Along each lower side of a field robot's body a straight member joins two 40 mm corner blocks, whose facing sides are 1,310 mm apart and which each send an M8 screw in on the member's centre line. Measured from mid-length, plus to the rear, M8 screws pull a crosspiece against its inner side at -280 mm and the leg carriers at -110 and +110 mm; a cover lies 1 mm off the outer side, so no screw head may stand out there, and a hexagon key must pass straight up through the member at +363 mm. Shelves above, a floor below and the cover take M6 screws at places that may still change, either end can carry 250 N, the air is damp, and 20 are needed a year, left and right alike.

Screws that may move along three faces ask for a slot on each, so I take 40 x 40 slotted profile in 6063-T6. It matches the corner blocks, resists damp uncoated, and needs only a saw, a drill, a 14 mm counterbore and a tap. It is cut to 1,310 mm, and its core is tapped M8, 26 deep, at both ends.

At -280, -110 and +110 the outer slot is opened to 14 mm down to its floor, 12.2 mm deep. The M8 heads sit there, under the cover, and 9 mm holes run on through. A 9 mm hole at +363 goes right through from top to bottom for the key. Because it is a through hole, the same rail turns over for the other side.

An end load of 250 N acts 545 mm from the nearest carrier bolt: 136 N m. On a section modulus of about 5.7 cm³ that is 24 MPa, a small part of what the alloy bears.

CAD program (CadQuery, mm):

```python
"""Bottom rail. z runs along it from mid-length, plus to the rear; +x is its outer side, and y is upright."""

import cadquery as cq

BODY_L = 1400
SKIN = 2  # panel thickness
PROFILE, PROFILE_R, PROFILE_CORE = 40, 4, 6.8  # slotted profile 40 x 40, slot 8, core for M8
SLOT_W, SLOT_LIP, SLOT_DEEP, SLOT_ROOM = 8.2, 4.5, 12.2, 20
END_THREAD = 26  # M8 in the ends of the profiles
SEAL_GAP = 3
CLAD = SKIN + SEAL_GAP
END_Y = (BODY_L - PROFILE) / 2 - CLAD
RAIL_L = 2 * END_Y - PROFILE
SHELF_BEAM_Y = -280
GANTRY_Y = 363
TIE_Y = 110
CLEAR = {2.5: 2.9, 3: 3.4, 4: 4.5, 5: 5.5, 6: 6.6, 8: 9, 10: 11, 12: 13.5}


def profile_bar(length, bolts=()):
    """A length of profile along z, with M8 in its ends and bolt holes sunk from +x to the slot's floor."""
    face, floor = PROFILE / 2, PROFILE / 2 - SLOT_DEEP
    half = [(face + 1, SLOT_W / 2), (face - SLOT_LIP, SLOT_W / 2), (face - SLOT_LIP, SLOT_ROOM / 2), (12.5, SLOT_ROOM / 2), (floor, 5.3)]
    slot = (
        cq.Workplane("XY")
        .polyline(half + [(x, -y) for x, y in reversed(half)])
        .close()
        .extrude(length / 2, both=True)
    )
    bar = (
        cq.Workplane("XY")
        .box(PROFILE, PROFILE, length)
        .edges("|Z")
        .fillet(PROFILE_R)
        .faces(">Z")
        .workplane()
        .hole(PROFILE_CORE)
        .faces(">Z")
        .workplane()
        .rarray(30, 30, 2, 2)
        .hole(2 * 2.8)
    )
    for angle in (0, 90, 180, 270):
        bar = bar.cut(slot.rotate((0, 0, 0), (0, 0, 1), angle))
    for end in ("<Z", ">Z"):
        bar = bar.faces(end).workplane().hole(8, END_THREAD)
    return (
        bar.copyWorkplane(cq.Workplane("YZ", origin=(PROFILE / 2, 0, 0)))
        .pushPoints([(0, z) for z in bolts])
        .cboreHole(CLEAR[8], 14, SLOT_DEEP, PROFILE)
    )


LOW_RAIL_BOLTS = (SHELF_BEAM_Y, -TIE_Y, TIE_Y)

rail = profile_bar(RAIL_L, bolts=LOW_RAIL_BOLTS)

# the hexagon key passes straight up through the rail here
rail = (
    rail.copyWorkplane(cq.Workplane("XZ", origin=(0, -PROFILE / 2, 0)))
    .pushPoints([(0, GANTRY_Y)])
    .hole(CLEAR[8], PROFILE)
)

result = rail
```
